Four hundred times a year, a square neck has to be joined to the swivel above it, airtight at 550 mbar. The neck is 40 mm square outside and meets the part's underside; two tabs on it, 25 mm wide, 2 mm thick and 2 mm high, stand up with their outer faces 40 mm apart. On top sits a 115 mm acetal ring with an O-ring groove of 60 to 66.6 mm diameter, and four M6 screws come up from below on an 80 x 54 mm rectangle, the 80 mm running across the tabs. It carries 800 N of pull or 33 N m of tilt, and is washed with alkaline foam.

This is a flat joint with an air way through it, so a laser-cut disc of 304 sheet does the job and welds to the neck.

The air way is 40.2 x 30 mm with 3 mm corners. Its length takes the neck's tabs with 0.2 mm of play, so the same opening places the neck. At 3 mm of thickness, the 2 mm tabs end 1 mm below the top face and leave it free for the ring. The opening's corners reach 24 mm from the centre, well inside the O-ring at 30 mm. The 6.6 mm screw holes lie outside the seal, so the screws cannot leak.

Two screws carry 400 N, 20 mm outside the neck's wall. At that wall the air way takes 30 mm of the disc's width, so each screw is counted with only the 24 mm strip centred on it, which clears the air way. Its 200 N makes 4 N m, which gives 6 x 4,000/(24 x 9) = 111 MPa, below the steel's yield of about 210 MPa. Straight across the 54 mm, the tilt puts 33,000/54 = 611 N on two screws, or 306 N each; across the 80 mm it is 206 N each. A slanting knock is worst and loads one screw with up to √(306² + 206²) = 369 N. That makes 7.4 N m and 205 MPa, only just below yield. The outside follows the ring at 115 mm.

CAD program (FreeCAD, mm):

```python
"""Neck flange."""

import FreeCAD as App
import Part
from FreeCAD import Vector

BEAM = 40  # the neck's outside; the beam below the neck, along X, is as wide
NECK_WAY_W = 30
NECK_WAY_R = 3
PILOT_PLAY = 0.2  # round a pilot that is welded in
SWIVEL_D = 115
DISC_T = 3
SWIVEL_SCREWS_X, SWIVEL_SCREWS_Y = 80, 54  # four screws, set so that a driver passes beside the beam
M6_CLEAR = 6.6
SWIVEL_HOLES = [(x, y) for x in (-SWIVEL_SCREWS_X / 2, SWIVEL_SCREWS_X / 2)
                for y in (-SWIVEL_SCREWS_Y / 2, SWIVEL_SCREWS_Y / 2)]

flange = Part.makeCylinder(SWIVEL_D / 2, DISC_T)

way_l = BEAM + PILOT_PLAY
neck_way = Part.makeBox(way_l, NECK_WAY_W, DISC_T, Vector(-way_l / 2, -NECK_WAY_W / 2, 0))
upright = [e for e in neck_way.Edges if e.BoundBox.ZLength > DISC_T / 2]
neck_way = neck_way.makeFillet(NECK_WAY_R, upright)

holes = [Part.makeCylinder(M6_CLEAR / 2, DISC_T, Vector(x, y, 0)) for x, y in SWIVEL_HOLES]
flange = flange.cut([neck_way] + holes)

result = flange
Part.show(result)
```
